Design the housing that holds the drive of a hand press and closes it towards the user. Heights are from the bench, depths from the ram's axis.
The 20 mm ram, its buffer's top at 224 mm, moves 25 mm down; behind it a slide 49 mm wide and its carriage reach up to 161.3 mm. The pinion, 33 mm over its teeth, lies crosswise at 183 mm, 18.5 behind, in flanged bushes 20 x 26 x 20 (flange 32 x 3) with 22 mm between flanges; the right bush sits in a 33.96 mm carrier, 20 long, so that the pinion can come out; an M4 grub screw from the back, 29 to the right, holds the carrier. Two 8.4 mm gibs with M10 screws press on the ram from the sides, 11 in front at 174 mm. A 13.5 mm spring with a 14 mm cap on an M16 x 1.5 plug, 24 in front, lifts a 5 mm pin that rests at 215 mm. An M8 knob stud enters from above, 2 behind, and must keep its setting; the teeth are greased again in service. The column's pad, 40 behind, takes four M6 at ±17, 204.5 and 216.5 mm high, and two 6 mm dowels at ±17, 169 mm high. The bushes take 2,650 N upwards; 1,000 a year, light enough for an 8.1 kg press.

Light weight and many bores in one piece call for 6061, milled from a block 68 x 87 x 99 mm and anodised. In steel it would weigh nearly three times as much.

The rooms for ram and slide open to the back, so a cutter reaches them and the head can be pushed over the mounted ram. The ram's room is 22 mm wide, 1 mm clear a side; the slide's is 54 mm.

The bush seats are bored in line from the right: 34 mm through to the left bush's flange, then 26 mm. The 33 mm pinion passes out through the larger bore.

One 8.5 mm cross bore guides both gibs and is tapped M10 from each end. The spring stands in a well from below, and a 9 mm slot lets its lifter pin travel.

A cross hole from the back takes a drag screw against the knob's stud. A 5 mm hole in the top leads grease to the teeth. The bevelled front panel is only for looks.

The model, in build123d:

```python
"""Head. The part's z = 0 is its underside, HEAD_Z above the bench; its y = 0 is the ram's axis."""

from build123d import *

EDGE = 1.5  # chamfer of the head's outer edges
PITCH = {4: 0.7, 5: 0.8, 6: 1, 8: 1.25, 10: 1.5, 16: 1.5}  # M16 is a fine thread
CLEAR = {4: (4.5, 8.5), 5: (5.5, 10), 6: (6.6, 11), 8: (9, 15)}  # clearance hole, counterbore
DOWEL_D, DOWEL_L, DOWEL_IN = 6, 20, 14
DOWEL_SLIP = DOWEL_D + 0.02
MODULE = 1.5
TEETH = 20
PITCH_R = MODULE * TEETH / 2
RACK_FLAT = 5
SHAFT_Y, SHAFT_Z = RACK_FLAT - MODULE + PITCH_R, 183
BUSH_D = 26
FLANGE_T = 3
PORT_D = 34
CARRIER_SCREW_X = 29
HEAD_W, HEAD_H, HEAD_FRONT, HEAD_BACK, HEAD_Z = 68, 99, -43, 40, 134
PANEL_W, PANEL_H, PANEL_T = 51, 82, 4
ROOM_W, ROOM_H, ROOM_FRONT, ROOM_R = 22, 90.5, -11, 8.5  # the ram's room
BAY_W, BAY_H, BAY_FRONT = 54, 29.5, 5  # the slide's room
SLOT_W, SLOT_FROM, SLOT_TO, SLOT_FRONT = 9, 48, 86, -19.5  # the lifter's slot
MOUNT_X = 17
MOUNT_ZS = (204.5, 216.5)
MOUNT_DOWEL_Z = 169
MOUNT_TAP = 15
FLANGE_X = ROOM_W / 2 + FLANGE_T
KNOB_Y = 2
DRAG_Z, DRAG_SINK = 229, 22  # the screw whose nylon tip is tightened onto the knob's stud
GREASE_D, GREASE_AT = 5, (6.5, 28)  # hole over the pinion's teeth, behind the knob
GIB_Z = 174
GIB_SCREW = 10
GIB_TAP = 19.5
SPRING_Y = -24
PLUG_D = 16
PLUG_TAP = 15
WELL_H = 88
STUD_D = 8
MOUNT_SCREWS = [(x, z) for x in (-MOUNT_X, MOUNT_X) for z in MOUNT_ZS]


def front(x, y, z):
    """A place whose own z points to the user."""
    return Pos(x, y, z) * Rot(90, 0, 0)


def back(x, y, z):
    return Pos(x, y, z) * Rot(-90, 0, 0)


def under(x, y, z):
    return Pos(x, y, z) * Rot(180, 0, 0)


def beside(x, y, z):
    """A place whose own z points out of the side that it lies on."""
    return Plane((x, y, z), (0, 1, 0), (x, 0, 0)).location


def tapped(d, depth):
    """A blind thread, drilled three pitches deeper."""
    Hole(d / 2, depth)
    Hole(round(d - PITCH[d], 1) / 2, depth + 3 * PITCH[d])


with BuildPart() as head:
    with BuildSketch(front(0, HEAD_BACK, HEAD_H / 2)) as outline:
        Rectangle(HEAD_W, HEAD_H)
        chamfer(outline.vertices(), EDGE)
    extrude(amount=HEAD_BACK - HEAD_FRONT)
    chamfer(head.edges().group_by(Axis.Y)[0] + head.edges().group_by(Axis.Y)[-1], EDGE)
    with BuildSketch(front(0, HEAD_FRONT, HEAD_H / 2)):
        Rectangle(PANEL_W, PANEL_H)
    extrude(amount=PANEL_T, taper=45)
    for width, height, floor in (ROOM_W, ROOM_H, ROOM_FRONT), (BAY_W, BAY_H, BAY_FRONT):
        with BuildSketch(back(0, floor, 0)):
            RectangleRounded(width, 2 * height, ROOM_R)
        extrude(amount=HEAD_BACK - floor, mode=Mode.SUBTRACT)
    with BuildSketch(back(0, SLOT_FRONT, (SLOT_FROM + SLOT_TO) / 2)):
        SlotOverall(SLOT_TO - SLOT_FROM, SLOT_W, rotation=90)
    extrude(amount=ROOM_FRONT - SLOT_FRONT, mode=Mode.SUBTRACT)
    with Locations(beside(HEAD_W / 2, SHAFT_Y, SHAFT_Z - HEAD_Z)):
        CounterBoreHole(BUSH_D / 2, PORT_D / 2, HEAD_W / 2 + FLANGE_X)
    with Locations(back(CARRIER_SCREW_X, HEAD_BACK, SHAFT_Z - HEAD_Z)):
        Hole(4 / 2, HEAD_BACK - SHAFT_Y)
    with Locations([beside(x * HEAD_W / 2, ROOM_FRONT, GIB_Z - HEAD_Z) for x in (-1, 1)]):
        CounterBoreHole((GIB_SCREW - PITCH[GIB_SCREW]) / 2, GIB_SCREW / 2, GIB_TAP)
    with Locations(under(0, SPRING_Y, 0)):
        CounterBoreHole((PLUG_D - PITCH[PLUG_D]) / 2, PLUG_D / 2, PLUG_TAP, WELL_H)
    with Locations((0, KNOB_Y, HEAD_H)):
        Hole(STUD_D / 2, HEAD_H - ROOM_H + 2)
    with Locations((*GREASE_AT, HEAD_H)):
        Hole(GREASE_D / 2, HEAD_H - ROOM_H + ROOM_R)
    with Locations(back(0, HEAD_BACK, DRAG_Z - HEAD_Z)):
        CounterBoreHole(4 / 2, CLEAR[4][0] / 2, DRAG_SINK, HEAD_BACK - KNOB_Y)
    with Locations([back(x, HEAD_BACK, z - HEAD_Z) for x, z in MOUNT_SCREWS]):
        tapped(6, MOUNT_TAP)
    with Locations([back(x, HEAD_BACK, MOUNT_DOWEL_Z - HEAD_Z) for x in (-MOUNT_X, MOUNT_X)]):
        Hole(DOWEL_SLIP / 2, DOWEL_L - DOWEL_IN + 1)

result = head.part
```
